- Closes the rear of a combat robot's body, 124 wide and 68 high. One a year, with no special tooling.
- Positions in mm from the plate's centre, seen from outside.
- The side walls' flanges fill the outer 12 of the top and bottom edges. Their M4 nuts are at (±47, ±16.5).
- A beam behind the plate takes the spike's 300 N thrust. Its M4 screws are at (±38, 0) and (±51, 0).
- The spike's lock nut, 8.1 over its corners, bears on the beam at (0, 0).
- Spike bracket outside: M3 screws at (0, ±26), with no access for a nut behind.
- Circuit board inside, on M3 spacers at (±12.5, ±15). Its lamp must show through the plate.
- Power link at (22.5, -19): a sleeve 11.2 wide and 19 high passes through. Its knob, 13 x 23, stands 0.5 off the outer face and must be stopped by it under a blow.
- Bottom cover: one M3 screw at mid-width, 7 in from the outer face.

The beam carries the spike's thrust, so the plate only has to close the box and hold things in place. Laser-cut and folded DC01, 1 mm thick and zinc plated, does that without tooling.

Top and bottom flanges are 98 mm long and 12 mm deep, so they fit between those of the side walls with 1 mm to spare at each end. Relief slots 1 mm wide end the bends cleanly.

The centre hole is 10 mm, so the lock nut passes through and tightens on the beam instead of on thin sheet. The bracket and the bottom cover get 4.2 mm holes for M3 clinch nuts, because no loose nut could be held there.

The link's opening is 12.2 x 20 mm. That leaves 0.5 mm round the sleeve and a rim that can stop the knob. Three further 10 mm ports mirror the link's position, and the board's lamp shines through one of them.

The model, in OpenSCAD:

```openscad
// Rear plate.

$fn = 96;
eps = 0.01;

PRINT_PLAY = 0.3;
BOX_W = 124;
BOX_H = 68;
SHEET = 1;
FLANGE = 12;
M3_CLEAR = 3.4;
M4_CLEAR = 4.5;
CLINCH_HOLE = 4.2;  // M3
PORT_D = 10;
TAB_Y = 47;
TAB_Z = 16.5;
RELIEF = 1;
SEAM_INSET = 7;
END_SCREWS = [38, 51];
SHORT_SCREW = 26;
BOARD_SCREW_X = 12.5;
BOARD_SCREW_Z = 15;
XT60_LENGTH = 16;
XT60_WIDTH = 8.2;
LINK_X = 22.5;  // three ports lie in the places that mirror the link's
LINK_Z = -19;
GRIP_WALL = 1.2;
LINK_PLAY = 0.5;

half = BOX_W / 2 - FLANGE - RELIEF;  // the flanges lie between those of the side walls

function four(x, y) = [for (sx = [-1, 1], sy = [-1, 1]) [sx * x, sy * y]];

module holes(places, d) {
    for (at = places) translate(at) circle(d = d);
}

module rounded_rectangle(w, h, r) {
    offset(r = r) square([w - 2 * r, h - 2 * r], center = true);
}

// A square bend and its leg: the wall lies under y = 0, the leg's outer face at x = at.
module fold_section(at, leg, gauge) {
    r = 2 * gauge;
    step = 360 / $fn;
    polygon(concat(
        [for (a = [90 : -step : 0]) [at - r + r * cos(a), -r + r * sin(a)]],
        [[at, -leg], [at - gauge, -leg]],
        [for (a = [0 : step : 90]) [at - r + gauge * cos(a), -r + gauge * sin(a)]],
        [[at - r - eps, -gauge], [at - r - eps, 0]]
    ));
}

// The flat face of an end plate, up to where its bends begin.
module plate_web() {
    room = 2 * (PRINT_PLAY + GRIP_WALL + LINK_PLAY);
    difference() {
        rounded_rectangle(BOX_W, BOX_H, 1);
        for (way = [-1, 1]) translate([0, way * BOX_H / 2]) {
            square([2 * half + RELIEF, 4 * SHEET], center = true);
            for (side = [-1, 1]) translate([side * (half + RELIEF / 2), 0])
                hull()
                    for (end = [-1, 1]) translate([0, end * 3 * SHEET]) circle(d = RELIEF);
        }
        circle(d = PORT_D);  // the spike's nut passes through to the beam
        holes(four(TAB_Y, TAB_Z), M4_CLEAR);
        holes([for (x = END_SCREWS, way = [-1, 1]) [way * x, 0]], M4_CLEAR);
        holes([[0, -SHORT_SCREW], [0, SHORT_SCREW]], CLINCH_HOLE);
        holes(four(BOARD_SCREW_X, BOARD_SCREW_Z), M3_CLEAR);
        holes([for (at = four(LINK_X, LINK_Z)) if (at != [LINK_X, LINK_Z]) at], PORT_D);
        translate([LINK_X, LINK_Z])
            rounded_rectangle(XT60_WIDTH + room, XT60_LENGTH + room, 1);
    }
}

difference() {
    union() {
        translate([0, 0, -SHEET]) linear_extrude(SHEET) plate_web();
        for (turn = [0, 180])
            rotate([0, 0, turn])
                translate([-half, 0, 0])
                    rotate([90, 0, 90])
                        linear_extrude(2 * half) fold_section(BOX_H / 2, FLANGE, SHEET);
    }
    translate([0, -BOX_H / 2 - eps, -SEAM_INSET])
        rotate([-90, 0, 0])
            cylinder(d = CLINCH_HOLE, h = SHEET + 2 * eps);
}
```
